A toy car's small camera head tilts by hand between two supports; this is the right one. Datum: the tilt axis at the car's middle, x to the rear, y to the right, z up.
- Head: flank at y = 8, with a trunnion 7 mm across and 5.5 mm long. At its root is a collar, 9.2 mm across and 1.5 mm high, then an O-ring 7 × 1.5. A lug under the collar, at 4.2 to 5.8 mm radius and 30° wide, can serve as a stop.
- Tilt: 60° down, 22° up. The head must stay where it is set, with about 10 N mm of drag here.
- Camera housing: front face x = 8.5, underside z = −6.3. One of its 2.2 mm screws enters from below at x = 13.6, y = 19.4.
- Deck: top at z = −11.8, front edge at x = 7.5.
- Indoors; 10,000 a year.

Drag comes from the O-ring already on the trunnion. A bore of 9.4 mm leaves it 1.2 mm of its 1.5 mm, a squeeze of a fifth. Next to it, a 7.2 mm bore guides the trunnion itself. A recess of 112° in the inner face gives the 30° lug its 82° of travel, and its ends are the stops.

These bores sit in a round knuckle, 12 mm across and 5.5 mm wide, that begins 0.2 mm from the head and runs straight back to the housing. Below it a leg sweeps back and outward to the deck. It stands on the deck's top, and its toe hangs over the front edge. A 2 mm thick lug reaches under the housing, where the screw clamps it. The lug is forked, because a closed hole for the upright screw would need a slide in the mould.

The curved leg and the stepped bore suit moulding in ABS, parted at the leg's inner face. A scoop in the leg and pockets in the knuckle's rear corners keep thick spots from sinking.

CAD program (CadQuery, mm):

```python
"""Cheek right, the mirror image of the left one. From the tilt axis x runs to the rear and y up; z = 0 is the leg's inner face,
10.7 mm to the right of the car's middle, and -z points outward, to the car's right."""

import math
import cadquery as cq

T = 3  # plywood
FIT = 0.1  # gap between the toe and the deck's front edge
DRAFT = 1  # degrees, on mouldings
TAPPING_HOLE = 2.4
DECK_Z = 116.5
DECK_X = (-85.5, 51.5)
CAMERA_X = -60
CAMERA_Z = 122
CAMERA_W = 49
CAMERA_SCREWS = [(x, y) for x in (-19.4, 19.4) for y in (-19.4, 19.4)]
PIVOT_X, PIVOT_Z = -93, 128.3
HEAD_HALF = 8
HEAD_PLAY = 0.2
TILT = (-60, 22)
KNUCKLE_D, KNUCKLE_W, KNUCKLE_ROUND, KNUCKLE_RECESS_D, KNUCKLE_RECESS = 12, 5.5, 0.6, 9.4, 1.2
KNUCKLE_POCKETS = [(6.2, -3.6), (6.2, 3.6)]  # core its rear corners
KNUCKLE_Y = HEAD_HALF + HEAD_PLAY
TRUNNION_D = 7
GLAND_D = 9.4
GLAND_W = 2
COLLAR_H = 1.5
STOP_ARC = 30  # lug under each trunnion's collar
CHEEK_T = 3
CHEEK_Y = KNUCKLE_Y + KNUCKLE_W - CHEEK_T
CHEEK_LUG = (7.8, 2, 12.3)  # width, thickness and reach of the lug under the housing
STAND_ROWS = [(-2.5, 0, 10, 2.7), (-6.5, 2.6, 12, 3.6), (-11.5, 5, 13, 4.8), (-15, 6.3, 13, 5)]  # height, front, rear and thickness of a leg
STAND_BACK, STAND_LEDGE, STAND_FOOT = CAMERA_X - CAMERA_W / 2 - PIVOT_X, CAMERA_Z - PIVOT_Z, DECK_Z - PIVOT_Z
STAND_ROUND, STAND_SCOOP, STAND_SCOOP_W, STAND_FLOOR = 1.4, ((5.8, -7), (8.4, -9.8)), 2, 1.5


def polar(radius, angle):
    return (radius * math.cos(math.radians(angle)), radius * math.sin(math.radians(angle)))


def post(diameter, start, end, spots=((0, 0),), draft=0):
    """Round posts or holes from one height to another; with draft they narrow toward the end."""
    return cq.Workplane("XY", origin=(0, 0, start)).pushPoints(spots).circle(diameter / 2).extrude(end - start, taper=draft)


def stand_leg():
    """Sweeps back and outward from the knuckle. Its shoulder lies under the housing, its foot stands on the deck, and its toe hangs over the deck's edge."""
    rows = []
    for y, front, rear, thick in STAND_ROWS:
        lean = thick * math.tan(math.radians(3 * DRAFT))
        row = cq.Wire.makePolygon(
            [(front, y, 0), (rear, y, 0), (rear - lean, y, thick), (front + lean, y, thick)], close=True
        )
        rows.append(row.fillet2D(STAND_ROUND, [v for v in row.Vertices() if v.Z > thick / 2]))
    swept = cq.Workplane(obj=cq.Solid.makeLoft(rows))
    toe, tip = DECK_X[0] - PIVOT_X - FIT, STAND_ROWS[-1][0] + 0.2
    side = (
        cq.Workplane("XY")
        .polyline([
            (0, 0), (0, tip), (toe, tip), (toe, STAND_FOOT), (KNUCKLE_D + T, STAND_FOOT),
            (KNUCKLE_D + T, STAND_LEDGE - 0.5), (STAND_BACK - 0.5, STAND_LEDGE - 0.5), (STAND_BACK - 0.5, 0),
        ])
        .close()
        .extrude(2 * CHEEK_T, taper=DRAFT * 0.6)
    )
    return swept.intersect(side)


def make_cheek_left():
    """One side of the camera's stand: a knuckle on a swept leg; z = 0 is the leg's inner face. A cover screw clamps its forked lug
    under the housing. The knuckle's bore squeezes the trunnion's O-ring, and the ends of a recess in its inner face stop the head's lug."""
    (width, thick, reach), inside, radius = CHEEK_LUG, CHEEK_T - KNUCKLE_W, KNUCKLE_D / 2
    screw_x, screw_z = CAMERA_X + CAMERA_SCREWS[0][0] - PIVOT_X, abs(CAMERA_SCREWS[0][1]) - CHEEK_Y
    tail = screw_x + width / 2
    knuckle = (
        cq.Workplane("XY", origin=(0, 0, inside))
        .moveTo(0, radius)
        .threePointArc((-radius, 0), (0, -radius))
        .lineTo(STAND_BACK, -radius)
        .lineTo(STAND_BACK, radius)
        .close()
        .extrude(KNUCKLE_W)
        .faces(">Z")
        .edges("not >X")
        .fillet(KNUCKLE_ROUND)
    )
    shoulder = (
        cq.Workplane("XY")
        .polyline([
            (radius, -radius), (STAND_BACK, -radius), (STAND_BACK, STAND_LEDGE), (tail, STAND_LEDGE),
            (tail, STAND_LEDGE - thick), (screw_x - width / 2, STAND_FOOT + 1.5),
        ])
        .close()
        .extrude(CHEEK_T)
    )
    lug = (
        cq.Workplane("XY", origin=(screw_x, STAND_LEDGE - thick / 2, CHEEK_T))
        .rect(width, thick)
        .extrude(reach - CHEEK_T, taper=DRAFT * 0.6)
    )
    fork = (
        cq.Workplane("XY", origin=(screw_x, STAND_LEDGE, reach))
        .rect(TAPPING_HOLE, 3 * thick)
        .extrude(screw_z - TAPPING_HOLE / 2 - reach, taper=DRAFT * 0.6)
    )
    (x0, y0), (x1, y1) = STAND_SCOOP
    length, angle = math.hypot(x1 - x0, y1 - y0), math.degrees(math.atan2(y1 - y0, x1 - x0))
    scoop_top = STAND_SCOOP_W + 2 * KNUCKLE_W * math.tan(math.radians(5 * DRAFT))
    scoop = (
        cq.Workplane("XY", origin=((x0 + x1) / 2, (y0 + y1) / 2, STAND_FLOOR))
        .slot2D(length + STAND_SCOOP_W, STAND_SCOOP_W, angle)
        .workplane(offset=KNUCKLE_W)
        .slot2D(length + scoop_top, scoop_top, angle)
        .loft(ruled=True)
    )
    start, end = -90 - TILT[1] - STOP_ARC / 2, -90 - TILT[0] + STOP_ARC / 2
    recess = (
        cq.Workplane("XY", origin=(0, 0, inside))
        .polyline([(0, 0), *[polar(2 * KNUCKLE_D, a) for a in (start, (start + end) / 2, end)]])
        .close()
        .extrude(COLLAR_H)
    )
    return (
        knuckle.union(shoulder)
        .union(stand_leg())
        .union(lug)
        .cut(fork)
        .cut(scoop)
        .cut(post(KNUCKLE_RECESS_D + 0.1, CHEEK_T + 1, CHEEK_T - KNUCKLE_RECESS, draft=3 * DRAFT))
        .cut(post(TRUNNION_D + 0.2, inside, CHEEK_T))
        .cut(post(GLAND_D, inside, HEAD_HALF + COLLAR_H + GLAND_W - CHEEK_Y))
        .faces("<Z")
        .edges(cq.selectors.RadiusNthSelector(0))
        .chamfer(0.3)
        .cut(post(2.2, inside, STAND_FLOOR, KNUCKLE_POCKETS, DRAFT))
        .cut(recess)
    )


result = make_cheek_left().mirror("XY")
```
